Each end of a servo motor's magnet rotor needs a ring that holds the core together and takes the balancing putty. Lengths are from the core's end face.
- Shaft seat: 50 mm, steel. At the front a 56 mm collar stands 7 mm from the core, and the ring fills that space. At the back the full seat runs on for 7 mm.
- The core's magnets lie between 51 and 55 mm from the axis; the ring must not draw their flux across the ends.
- The rotor is pushed in through a 112 mm bore, then turns at up to 3,000 rpm; putty must not fly off.
- The rotor warms by up to 100 K.
- Both ends use the same piece: 6,000 a year.

Steel here would short the magnets' ends, so the ring is aluminium 6061-T6. It is turned from hollow bar, which saves boring out the middle.

The web is 7 mm thick and fits between collar and core. A rim 6 mm wide stands 3 mm higher. Putty goes into the recess behind it, against a wall 48 mm from the axis, so speed presses it into the corner. The outside is 108 mm, 2 mm clear of the bore all round.

The bore is 49.91 mm, 0.09 mm tight on the shaft. Aluminium outgrows steel by about 0.055 mm on this diameter at 100 K, so some 0.035 mm remains. That is thin, and the ring is also glued to the core's face. Chamfers of 0.5 mm on the bore help it start on the seat.

The model, in FreeCAD:

```python
"""Balance ring. Clamps the core; its rim holds the balancing putty."""

import FreeCAD as App
import Part
from FreeCAD import Vector

CORE_SEAT = 50
BALANCE_D, BALANCE_T, BALANCE_RIM, BALANCE_WEB, BALANCE_EDGE, BALANCE_FIT = 108, 10, 6, 7, 0.5, 0.09

BALANCE_BORE = CORE_SEAT - BALANCE_FIT

bore, rim = BALANCE_BORE / 2, BALANCE_D / 2
ring = Part.makeCylinder(rim, BALANCE_T)
ring = ring.cut(Part.makeCylinder(rim - BALANCE_RIM, BALANCE_T - BALANCE_WEB, Vector(0, 0, BALANCE_WEB)))
ring = ring.cut(Part.makeCylinder(bore, BALANCE_T))

circles = [e for e in ring.Edges if isinstance(e.Curve, Part.Circle)]
ring = ring.makeChamfer(
    BALANCE_EDGE,
    [e for e in circles if min(abs(e.Curve.Radius - bore), abs(e.Curve.Radius - rim)) < 1e-4],
)

result = ring
Part.show(result)
```
